This piston meters the second circuit of a brake valve: primary air presses on top, secondary air below, up to 8 bar, at -40 to +80 °C. Heights are from the upper housing's lower end. The piston runs in a 62 mm bore with a 56.5 x 3 O-ring, 1.5 mm up to that end face (42 to 49 mm across) and 3.5 mm down to a ledge at -12.5. Its lower rim must shut on a rubber face at -37 after 1.5 mm, between a 17.6 mm hole and small holes starting 11.35 mm from the axis. Above, it seals with a 16.5 x 2 O-ring in a 20 mm sleeve bore, from 16.5 to 32, and carries primary exhaust down its middle. If primary air fails, a flat web at 41 with a 10.6 mm hole, chamfered 0.8 mm, pushes it with 2.2 kN. An M4 screw through that 4 mm web lifts it. A 29.5 mm spring presses it down with 52 N. 40,000 a year.

Disc, hollow stem and sealing rim come as one moulding in PBT-GF30. The two O-ring lands are turned afterwards, so no parting line crosses them. The disc's land is 61.7 mm, which leaves 0.3 mm for growth in the heat.

The hard case is lost primary air: 2.2 kN then enters at the stem's top and spreads to the disc. Twelve gussets, 10 mm high, brace the 3.5 mm disc against the tube below it. Twelve ribs above stiffen it too, centre the spring and form the upper stop.

The stem ends at 40 mm, 1 mm under the web. A 10 mm post goes on through the web's hole and holds a threaded insert for the M4 screw. Three slots, 5 mm wide, let primary exhaust into the stem's bore. They leave about 55 mm² of contact under the web, or 40 MPa, the highest simple stress in the part.

The rim is 0.7 mm wide at about 20 mm diameter and lands 0.9 mm clear of the holes on both sides.

The part in FreeCAD (millimetres):

```python
"""Relay piston."""

import math

import FreeCAD as App
import Part
from FreeCAD import Vector

LOWER_H = 85
SPIGOT_H = 7
LOWER_SEAT, UPPER_SEAT = 41, 29
SLEEVE_BORE = 20
RING_SEAT = 2.7
STEM_D = 19.8
STEM_ROOT = 16.5
STEM_RING_DEPTH = 11
PISTON_D = 61.7
RING_ROOT = 56.6
RING_GROOVE = 4
RESERVE = 1.5
WEB_T = 4
RELAY_RIM, RELAY_RING, RELAY_DISC, RELAY_GAP, STEM_GAP = 9, 4.5, 3.5, 1.5, 1
RELAY_RIBS, RELAY_RIB_T, GUSSET_R, GUSSET_H = 12, 2.4, 27, 10
STEM_H, STEM_RING, POST_D = 40, SPIGOT_H + UPPER_SEAT - STEM_RING_DEPTH, 10
POST_TOP = STEM_H + STEM_GAP + WEB_T
STEM_LAND, STEM_BORE = (STEM_RING - 13, STEM_RING + 3), [(6.5, RELAY_DISC - RELAY_RIM), (6, POST_TOP - 9)]
INSERT_D = 5

Z_AXIS = Vector(0, 0, 1)


def outline(*points):
    """A polygon; a third number rounds that corner."""
    corners = [Vector(p[0], 0, p[1]) for p in points]
    edges, ends = [], []
    for i, p in enumerate(points):
        corner = start = end = corners[i]
        if len(p) == 3:
            r = p[2]
            back = (corners[i - 1] - corner).normalize()
            ahead = (corners[(i + 1) % len(corners)] - corner).normalize()
            half = back.getAngle(ahead) / 2
            start = corner + back * (r / math.tan(half))
            end = corner + ahead * (r / math.tan(half))
            middle = corner + (back + ahead).normalize() * (r / math.sin(half) - r)
            edges.append(Part.Arc(start, middle, end).toShape())
        ends.append((start, end))
    for i in range(len(ends)):
        edges.append(Part.LineSegment(ends[i - 1][1], ends[i][0]).toShape())
    return Part.Face(Part.Wire(Part.sortEdges(edges)[0]))


def turned(*points):
    """A solid about Z from (radius, height) corners."""
    return outline(*points).revolve(Vector(), Z_AXIS, 360)


def spokes(count, start, length, width, z, height):
    """Radial bars about Z from radius start, narrowing by 1 degree a side from z over height, up or down."""
    h = abs(height)
    draft = h * math.tan(math.radians(1))
    bar = Part.makeWedge(
        start, 0, -width / 2, -width / 2 + draft, start + draft,
        start + length, h, width / 2, width / 2 - draft, start + length - draft,
    )
    bar.rotate(Vector(), Vector(1, 0, 0), math.copysign(90, height))
    bar.translate(Vector(0, 0, z))
    return [bar.rotated(Vector(), Z_AXIS, i * 360 / count) for i in range(count)]


def land(d, root, width, top, ring, bottom):
    """Corners of a sealing land from top to bottom, turned with its O-ring groove."""
    r, upper, lower = d / 2, ring + width / 2, ring - width / 2
    return [(r, top), (r, upper), (root / 2, upper), (root / 2, lower), (r, lower), (r, bottom)]


def nose(rim):
    """Corners of a piston's exhaust seat, outside first; it lands about 1 clear of the poppet's bore and of its balance holes."""
    return [(SLEEVE_BORE / 2 + 0.4, rim), (SLEEVE_BORE / 2 - 0.3, rim), (8.8, rim + 2.5, 2)]


rim, over, (foot, shoulder) = LOWER_SEAT + RELAY_GAP + SPIGOT_H - LOWER_H, RELAY_DISC - RELAY_RIM, STEM_LAND
bore, post, roof = INSERT_D / 2, POST_D / 2, STEM_BORE[1][1]

# under the disc: they carry the secondary air to the stem when circuit 1 has failed
cone = Part.makeCone(SLEEVE_BORE / 2, GUSSET_R, GUSSET_H, Vector(0, 0, -RELAY_RIM - GUSSET_H))
cone.rotate(Vector(), Z_AXIS, 180 / RELAY_RIBS)  # its seam lies between two gussets
gussets = [
    bar.common(cone)
    for bar in spokes(RELAY_RIBS, SLEEVE_BORE / 2, GUSSET_R, RELAY_RIB_T, -RELAY_RIM, -GUSSET_H)
]

piston = turned(
    *STEM_BORE, (bore, roof), (bore, POST_TOP), (post - 0.1, POST_TOP), (post, STEM_H), (8, STEM_H), (8.15, shoulder, 0.8),
    *land(STEM_D, STEM_ROOT, RING_SEAT, shoulder, STEM_RING, foot), (10.5, foot - 1), (10.7, over, 1), (26.6, over, 1), (26.8, 0),
    *land(PISTON_D, RING_ROOT, RING_GROOVE, 0, -RELAY_RING, -RELAY_RIM),
    (11.5, -RELAY_RIM, 1), *nose(rim), (8.5, -RELAY_RIM - 2.5, 2), (6.6, -RELAY_RIM + 1, 2),
)

# ribs, which stiffen it, centre the assist spring and stop it under the upper housing
ribs = spokes(RELAY_RIBS, 21.3 - 12.4 / 2, 12.4, RELAY_RIB_T, over, -over - RESERVE)

# exhaust windows
windows = spokes(3, post + 3.1 - 6 / 2, 6, 5, STEM_H, shoulder + 2.5 - STEM_H)

result = piston.multiFuse(ribs + gussets).cut(windows)
Part.show(result)
```
